The inboard side of each motor wheel needs a cover that turns with it, carries one wheel bearing and drives the brake disc. Positions run along the axle from the middle of the tread, inboard negative.

The hub shell ends at −35. Its bore is 82 mm, its rim 96 mm, and it has six M3 threads on an 89 mm circle. A rubber tyre is bonded round the rim and also ends at −35; it should not creep off inboard.

Bearing 6002 (32 mm outside, 9 mm wide) sits from −33.5 to −24.5, and a 15 × 26 × 7 lip seal from −42 to −35. The brake disc lies between −28 and −25. Its hole is 42 mm with flats 37 mm apart, and it takes 3.2 N m. The fixed brake body starts at −30, with a 44 mm opening whose floor lies at −24. A fixed plate stands at −43.

The bearing sees about 300 N. Spray and rain reach the outside. Make 300 a year.

Everything here hangs on one axis, so spigot, bearing seat and seal seat are turned in a single chucking from 6061-T6. Flats and screw holes are milled afterwards, and the part is anodised black.

An 82 mm spigot, 4 mm long, centres the cover in the shell. The flange is 3 mm thick and 100 mm across, so it stands 2 mm above the rim and holds the tyre's edge. Six 3.4 mm holes take the screws.

The bearing goes in from the wheel's side against a 3 mm shoulder, which the smaller seal bore leaves. Its boss is 42 mm across with flats at 37 mm, so it turns the brake disc directly and needs no separate driver. At the flats 2.5 mm of wall remain round the bearing.

On the outside a 34 mm nose holds the seal at its full width. It ends at −42, 1 mm from the fixed plate, and the cover's inner face clears the brake body by 1 mm. The boss ends 0.5 mm short of the floor of the brake's opening.

The lip seal guards only the axle. Flange and shell meet metal to metal at −35, and a bare joint there would let spray creep in to the motor and brake. So before the cover is screwed on, a 1 mm bead of neutral-cure silicone is run unbroken round the root of the spigot, inside the screw holes, where it also stops what comes in past the screws. The 0.5 mm lead-in of the shell's bore keeps a ring of it there when the faces close. The screws are tightened while the bead is wet, so that the flange still seats on metal. Whenever the cover has been off, both faces are cleaned and get a new bead.

The part in CadQuery (millimetres):

```python
"""Hub cover."""

import cadquery as cq

CLEAR = {3: 3.4, 4: 4.5, 5: 5.5, 6: 6.6, 8: 9}  # ISO 273 medium
LEAD_IN = 0.5
N7 = 0.02
TYRE_W = 70
RIM_FLANGE_D = 100
HUB_HALF = 38
MAGNET_D = 82
HUB_PCD = 89
HUB_SCREWS = 6
COVER_SPIGOT_Z, COVER_BOSS_D, COVER_FLATS, COVER_NOSE_D, COVER_NOSE_Z = -31, 42, 37, 34, -42
INNER_BEARING, INNER_BEARING_Z = (15, 32, 9), -33.5  # 6002
HUB_SEAL = (15, 26, 7)
COVER_BOSS_Z = INNER_BEARING_Z + INNER_BEARING[2]


def disc(d, z0, z1):
    """A cylinder from z0 to z1."""
    return cq.Workplane("XY", origin=(0, 0, z0)).circle(d / 2).extrude(z1 - z0)


boss = disc(COVER_BOSS_D, COVER_SPIGOT_Z, COVER_BOSS_Z).faces(">Z").edges().chamfer(LEAD_IN)
flats = (
    cq.Workplane("XY", origin=(0, 0, COVER_SPIGOT_Z))
    .rect(COVER_BOSS_D + 1, COVER_FLATS)
    .extrude(COVER_BOSS_Z - COVER_SPIGOT_Z)
)
boss = boss.intersect(flats)  # the flats turn the brake disc

spigot = disc(MAGNET_D, -TYRE_W / 2, COVER_SPIGOT_Z).faces(">Z").edges().chamfer(LEAD_IN)
flange = disc(RIM_FLANGE_D, -HUB_HALF, -TYRE_W / 2).faces("<Z").edges().chamfer(LEAD_IN)  # sealed to the shell with a bead of silicone that is left undrawn

cover = (
    boss.union(spigot)
    .union(flange)
    .union(disc(COVER_NOSE_D, COVER_NOSE_Z, -HUB_HALF))
    .cut(disc(HUB_SEAL[1], COVER_NOSE_Z, INNER_BEARING_Z))  # H8 for the seal
    .cut(disc(INNER_BEARING[1] - N7, INNER_BEARING_Z, COVER_BOSS_Z))  # seat of the 6002
)

# lead-ins of the two bores
cover = cover.faces("<Z").edges(cq.selectors.RadiusNthSelector(0)).chamfer(LEAD_IN)
cover = cover.faces(">Z").edges(cq.selectors.RadiusNthSelector(0)).chamfer(LEAD_IN)

screws = (
    cq.Workplane("XY", origin=(0, 0, COVER_NOSE_Z))
    .polarArray(HUB_PCD / 2, 0, 360, HUB_SCREWS)
    .circle(CLEAR[3] / 2)
    .extrude(COVER_BOSS_Z - COVER_NOSE_Z)
)

result = cover.cut(screws)
```
